A hand-lever air valve has its lever rising through a threaded bush. We need the part that screws onto this bush, holds the lever's rubber bellows and can clamp the valve behind a panel. Heights count from the housing's top, radii from the bush's axis.

- Bush: M18 x 1 male thread from 3 to 8.5 mm; flat top, 17 mm across, with a 14.6 x 8.1 mm slot.
- Tightens by open spanner on the bush's top, or on a 4 mm panel with an 18.5 mm hole.
- Lever at full tilt reaches radius 7.3 mm at height 8.5, 8.4 at 13 and 8.6 at 13.5. No contact, wherever the thread stops.
- Bellows: bead 1.2 mm thick, 18.4 mm bore, underside at 11 mm without a panel; 20.6 mm bore for 1.3 mm above it.
- Pull in a panel, from 200 N on the tilted knob: 200 × 56 / 15.2 mm (to the housing's edge) = 740 N.
- Dusty, handled daily, -10 to +60 °C.
- 3,000 a year, from a turning and milling shop.

This is a cap nut with a hole for the lever. It is turned from 21 mm hexagon brass bar, so the spanner flats need no milling, and nickel-plated against tarnish from hands.

An inner shoulder lands on the bush's top at 8.5 mm. The skirt then ends at 3.5 mm, so a 4 mm panel lifts the collar 0.5 mm and is clamped before the shoulder touches. The 3.5 mm of thread engages fully either way; 740 N over half its cylinder, π × 18 × 3.5 / 2 = 99 mm², is 7.5 MPa. A 1.5 mm relief lets the threading tool run out before the shoulder.

The bore flares from 15.5 to 17.6 mm to follow the tilted lever. It is round because the thread may stop at any angle. On a 4 mm panel only 0.2 mm of clearance remains at the rim, before tolerances.

The bellows' bead stretches into a 19 mm groove, 1.2 mm wide, under a 20.6 mm rim. A wider flare would thin the 0.9 mm wall behind that groove.

CAD program (FreeCAD, mm):

```python
"""Collar."""

import math

import FreeCAD as App
import Part
from FreeCAD import Vector

EDGE = 0.3
NECK_M = 18
BUSH_TOP = 8.5
COLLAR_AF = 21
SKIRT_D = 20.6
SKIRT_Z = 3.5
HEX_FROM = 5.3
HEX_TOP = 11
HEX_BEVEL = 10
HEX_R = 12.5  # the bevels run out past the corners
HEX_DROP = (HEX_R - SKIRT_D / 2) * math.tan(math.radians(HEX_BEVEL))
RUNOUT_D, RUNOUT_W = 18.2, 1.5  # ends its thread
GROOVE_D, GROOVE_W, COLLAR_H = 19, 1.2, 13  # holds the bellows' bead
COLLAR_BORE, FLARE_D = 15.5, 17.6  # room for the lever's swing

rim, runout = SKIRT_D / 2, BUSH_TOP - RUNOUT_W
profile = [
    (COLLAR_BORE / 2, BUSH_TOP), (RUNOUT_D / 2, BUSH_TOP), (RUNOUT_D / 2, runout), (NECK_M / 2, runout), (NECK_M / 2, SKIRT_Z),
    (rim, SKIRT_Z), (rim, HEX_FROM), (HEX_R, HEX_FROM + HEX_DROP), (HEX_R, HEX_TOP - HEX_DROP), (rim, HEX_TOP),
    (GROOVE_D / 2, HEX_TOP), (GROOVE_D / 2, HEX_TOP + GROOVE_W), (rim, HEX_TOP + GROOVE_W), (rim, COLLAR_H - EDGE),
    (rim - EDGE, COLLAR_H), (FLARE_D / 2, COLLAR_H),
]
points = [Vector(r, 0, z) for r, z in profile]
collar = Part.Face(Part.makePolygon(points + points[:1])).revolve(Vector(0, 0, 0), Vector(0, 0, 1), 360)

corner = COLLAR_AF / 2 / math.cos(math.radians(30))
points = [Vector(corner * math.cos(math.radians(a)), corner * math.sin(math.radians(a)), 0) for a in range(0, 360, 60)]
hexagon = Part.Face(Part.makePolygon(points + points[:1])).extrude(Vector(0, 0, COLLAR_H))
collar = collar.common(hexagon).removeSplitter()

result = collar
Part.show(result)
```
